One wheel of a rail turntable turns on this axle, which stands still in a welded box. Everything is measured from the wheel's centre, outward positive.

The outer wall, from 40 to 50, has a 45 mm seat. The inner wall, from -70 to -60, has a 50 mm seat. Two bearings of 50 mm bore, 23 wide, sit at ±14.5, with a 6 mm gap between them. Two sleeves, each with an O-ring inside, fill the rest. The wheel is in the box first, and the axle goes in from the inner side.

A 6 mm keeper plate, screwed to the inner wall's inner face beside the axle, with its upright edge 19 mm from the axis, must stop it from sliding and turning. Grease comes from an M12 × 1 elbow at the inner end and must reach the gap between the bearings. The wheel's load is 56 kN, straight up. The pit is damp. 200 a year.

Turned from C45, the axle is 49.98 mm thick and drops to 44.98 mm for the outer wall, so it passes the large seat before it meets the small one. A short cone before the step leads it through bearings and O-rings without cutting them.

The inner wall takes 56 × 45 / 110 = 22.9 kN, and at the inner bearing, 50.5 mm away, the moment is 1,160 N m. On 12,240 mm³ that is 95 MPa, so no hardening is needed.

An 11 mm passage runs from the inner end to just past the centre. There a 3 mm cross hole opens between the bearings. It points sideways, where an upward load bends the axle least.

The keeper's slot, 6.6 mm wide and 6 mm deep, is milled just beyond the inner wall, outside the bent length. Its flat floor stops turning and its sides stop sliding. The axle is 162 mm long, and its outer end stands 30 mm out of the box.

CAD program (FreeCAD, mm):

```python
"""Axle."""

import FreeCAD as App
import Part
from FreeCAD import Vector

BOX_W = 120
BOX_OUT = 50
WALL_T = 10
BOX_IN = BOX_OUT - BOX_W
AXLE_D, AXLE_END_D, AXLE_PROUD, AXLE_TAIL, AXLE_PLAY = 50, 45, 30, 12, 0.02
KEEPER_T = 6
KEEPER_EDGE = 19
NIPPLE_D, NIPPLE_THREAD, GREASE_D = 12, 10, 11  # thread M12 x 1 for the grease elbow, its depth, and the passage behind it
AXLE_FROM, AXLE_SHOULDER, AXLE_TO = BOX_IN - AXLE_TAIL, BOX_OUT - WALL_T - 1, BOX_OUT + AXLE_PROUD
X = Vector(1, 0, 0)
Z = Vector(0, 0, 1)


def turned(outline):
    """A turned piece from the points (diameter, z) of its closed half section."""
    points = [Vector(d / 2, 0, z) for d, z in outline]
    return Part.Face(Part.makePolygon(points + points[:1])).revolve(Vector(0, 0, 0), Z, 360)


def tapped_hole(size, core, thread, depth, base, direction):
    """A blind tapped hole that runs from base along direction."""
    hole = Part.makeCylinder(size / 2, thread, base, direction)
    return hole.fuse(Part.makeCylinder(core / 2, depth, base, direction)).removeSplitter()


CROSS_HOLE_D, CROSS_SINK_D, CENTRE_D = 3, 5, 5
CHAMFER = 1
AXLE_OUTSIDE = [(AXLE_D - AXLE_PLAY - 2 * CHAMFER, AXLE_FROM), (AXLE_D - AXLE_PLAY, AXLE_FROM + CHAMFER),
                (AXLE_D - AXLE_PLAY, AXLE_SHOULDER - 4), (AXLE_D - 3, AXLE_SHOULDER),
                (AXLE_END_D - AXLE_PLAY, AXLE_SHOULDER), (AXLE_END_D - AXLE_PLAY, AXLE_TO - CHAMFER),
                (AXLE_END_D - AXLE_PLAY - 2 * CHAMFER, AXLE_TO)]
GREASE_DEPTH = 2.5 - AXLE_FROM
KEEPER_SLOT = KEEPER_T + 0.6

axle = turned(AXLE_OUTSIDE + [(CENTRE_D, AXLE_TO), (0, AXLE_TO - CENTRE_D / 2), (0, AXLE_FROM)])

passage = tapped_hole(NIPPLE_D, GREASE_D, NIPPLE_THREAD, GREASE_DEPTH, Vector(0, 0, AXLE_FROM), Z)
axle = axle.cut(passage)

cross_from = Vector(-AXLE_D / 2, 0, 0)
axle = axle.cut(Part.makeCylinder(CROSS_HOLE_D / 2, AXLE_D / 2, cross_from, X))
axle = axle.cut(Part.makeCone(CROSS_SINK_D / 2, 0, CROSS_SINK_D / 2, cross_from, X))

keeper_slot = Part.makeBox(AXLE_D, AXLE_D, KEEPER_SLOT,
                           Vector(-KEEPER_EDGE - AXLE_D, -AXLE_D / 2, BOX_IN - KEEPER_SLOT))
axle = axle.cut(keeper_slot)

result = axle.removeSplitter()
Part.show(result)
```
